Design the floor of a relay drone's body; 60 a year, outdoors. Datum: body centre, x right as seen from the front, y aft, mm.

M3 screws: hinge blocks 125 and 143 out on each diagonal, ±14.5 aside; spacers (±112, ±16); payload rail (0, −70/−9/52); power board (±25, −58), (±25, 62), (±29, 103); speed controllers (±58/±83, ±28/±56); link radio (±12, 142); end walls (±68, −113.5), (±70, 112), (±25, 145); radio socket (28.5/41.5, −80), with a 6 mm collar between.

M5: leg posts (±78, ±14). Aerials, 6.35 mm thread: (±66, 100). Camera dampers, 8 mm necks: (±10, −132), (±13.5, −106); its 7 mm lead bush (0, −104) sways 2 mm.

Side walls, 2 mm thick at x ±99, have 16 mm tabs at y ±48. Folded arms stop on the edge 148.5 out on the diagonals. Each arm brings 19 N m, shared with a second plate 37 mm above.

The second plate decides the thickness. With 2 mm plates the mid-planes lie 39 mm apart, so 19 N m becomes 490 N in each: thrust pulls this plate and pushes the upper one. A corner is 38 mm wide; less two 3.2 mm holes it has 63 mm² and sees 8 MPa. Alone, the same section would see about 900 MPa in bending.

I rout it from 7075 sheet. Everything is then a through cut, and the outline's corners have a 3 mm radius.

The outline follows the loads. The body is 206 x 236 mm. Its four corners are cut square to the diagonals at 148.5 mm, where the folded arms stop. Lobes reach x ±118 for the outer spacers, a tongue reaches y −139 for the front dampers, and the tail runs to y 152 for the link radio and the rear wall.

Holes for hinges, spacers and rail are 3.2 mm. Those for walls, board and controllers are 3.4 mm. The wall slots are 2.2 mm wide, and their round ends lie beyond the tabs. The camera lead gets an 11 mm hole.

CAD program (FreeCAD, mm):

```python
"""Bottom plate."""

from math import cos, radians, sin, sqrt
import FreeCAD as App
import Part
from FreeCAD import Vector

M3_CLEAR = 3.2
M3_FREE = 3.4
M5_CLEAR = 5.3
PLATE_T = 2
BODY_X, BODY_Y, EAR_HALF, PLATE_R = 103, 118, 19, 3
LOBE_X, LOBE_Y, LOBE_ROOT = 118, 23, 36
TAIL_Y, TAIL_X, TAIL_ROOT = 152, 30, 50
TONGUE_X, TONGUE_Y = 15.5, -139
WALL_X = 99
TAB_Y = 48
TAB_L = 16
TAB_PLAY = 0.2
SPACERS = [(a * 112, b * 16) for a in (1, -1) for b in (1, -1)]
POSTS = [(a * 78, b * 14) for a in (1, -1) for b in (1, -1)]
BOSS_D = 9
NOSE_BOSS_X = 68
NOSE_BOSSES = [(a * NOSE_BOSS_X, BOSS_D / 2 - BODY_Y) for a in (1, -1)]
TAIL_BOSSES = [(a * x, y) for x, y in ((70, 112), (25, 145)) for a in (1, -1)]
ARM_ANGLES = (315, 45, 135, 225)
PIVOT_R = 156
BLOCK_HALF = 18
CHEEK_T = 7
CHEEK_Y = BLOCK_HALF - CHEEK_T / 2
BLOCK_UNDER = [(x, b * CHEEK_Y) for x in (-31, -13) for b in (1, -1)]
HORN_R = 7.5
EAR_R = PIVOT_R - HORN_R  # the plate's edge stops the folded arm
RAIL_SCREWS = (14, 75, 136)
BELLY_RAIL_Y = -84
BAY_PLUG_X = 35
BAY_SOCKET_Y = -80
BAY_SCREW_X = 6.5
SMA_HOLE = 6.5
STUBS = [(a * 66, 100) for a in (1, -1)]
DAMPERS = [(a * x, y) for x, y in ((10, -132), (13.5, -106)) for a in (1, -1)]
DAMPER_HOLE = 8
CAM_LEAD_Y = -104
CAM_LEAD_ROOM = 11
ESC_XS = (58, 83)
ESC_Y = 42
ESC_SCREW = 14
ESC_SCREWS = [(x, b * ESC_Y + d) for x in ESC_XS for b in (1, -1) for d in (ESC_SCREW, -ESC_SCREW)]
TRAY_HOLES = [(a * 25, y) for y in (-58, 62) for a in (1, -1)]
INLET_PROPS = [(a * 29, 103) for a in (1, -1)]
BOARD_HOLES = TRAY_HOLES + INLET_PROPS
LINK_Y = 142
UNIT_SCREW_X = 12


def holes(points, d, depth):
    return [Part.makeCylinder(d / 2, depth, Vector(x, y, 0)) for x, y in points]


def both(half):
    return -half, half


def mirrored(half):
    """The whole of an outline that is symmetric about the y axis."""
    return [*half, *((-x, y) for x, y in reversed(half))]


def slots(points, length, width, depth):
    """Slots with round ends that lie along y."""
    r, h = width / 2, (length - width) / 2
    solids = []
    for x, y in points:
        a, b = Vector(x + r, y - h, 0), Vector(x + r, y + h, 0)
        c, d = Vector(x - r, y + h, 0), Vector(x - r, y - h, 0)
        wire = Part.Wire([
            Part.LineSegment(a, b).toShape(),
            Part.Arc(b, Vector(x, y + h + r, 0), c).toShape(),
            Part.LineSegment(c, d).toShape(),
            Part.Arc(d, Vector(x, y - h - r, 0), a).toShape(),
        ])
        solids.append(Part.Face(wire).extrude(Vector(0, 0, depth)))
    return solids


def at_hinges(points):
    """Where points of the four hinge blocks lie on the plates."""
    return [((PIVOT_R + x) * cos(a) - y * sin(a), (PIVOT_R + x) * sin(a) + y * cos(a)) for a in map(radians, ARM_ANGLES) for x, y in points]


BLOCK_SCREWS_UNDER = at_hinges(BLOCK_UNDER)
BELLY_RAIL_SCREWS = [(0, BELLY_RAIL_Y + y) for y in RAIL_SCREWS]
ALL_ESC_SCREWS = ESC_SCREWS + [(-x, -y) for x, y in ESC_SCREWS]
LINK_SCREWS = [(a * UNIT_SCREW_X, LINK_Y) for a in (1, -1)]
WALL_BOSSES = NOSE_BOSSES + TAIL_BOSSES
BAY_SCREWS = [(BAY_PLUG_X + x, BAY_SOCKET_Y) for x in both(BAY_SCREW_X)]
BOTTOM_HOLES = {M3_CLEAR: SPACERS + BLOCK_SCREWS_UNDER + BELLY_RAIL_SCREWS + BAY_SCREWS, M3_FREE: WALL_BOSSES + BOARD_HOLES + ALL_ESC_SCREWS + LINK_SCREWS, M5_CLEAR: POSTS,
                SMA_HOLE: [*STUBS, (BAY_PLUG_X, BAY_SOCKET_Y)]}


def plate_outline():
    diagonal, ear = EAR_R * sqrt(2), EAR_HALF * sqrt(2)
    side = [(LOBE_X, LOBE_Y), (BODY_X, LOBE_ROOT), (BODY_X, BODY_X - ear), ((diagonal + ear) / 2, (diagonal - ear) / 2), (diagonal - BODY_Y, BODY_Y)]
    front = [(TONGUE_X, TONGUE_Y), (TONGUE_X, -BODY_Y)]
    return mirrored([*front, *((x, -y) for x, y in reversed(side)), *side, (TAIL_ROOT, BODY_Y), (TAIL_X, TAIL_Y)])


def tab_slots():
    width = PLATE_T + TAB_PLAY
    return slots([(a * WALL_X, b * TAB_Y) for a in (1, -1) for b in (1, -1)], TAB_L + TAB_PLAY + width, width, PLATE_T)


corners = [Vector(x, y, 0) for x, y in plate_outline()]
plate = Part.Face(Part.makePolygon([*corners, corners[0]])).extrude(Vector(0, 0, PLATE_T))
plate = plate.makeFillet(PLATE_R, [e for e in plate.Edges if e.BoundBox.ZLength > PLATE_T / 2])

cutters = tab_slots()
for d, points in BOTTOM_HOLES.items():
    cutters += holes(points, d, PLATE_T)
cutters += holes(DAMPERS, DAMPER_HOLE, PLATE_T)
cutters += holes([(0, CAM_LEAD_Y)], CAM_LEAD_ROOM, PLATE_T)

result = plate.cut(cutters)
Part.show(result)
```
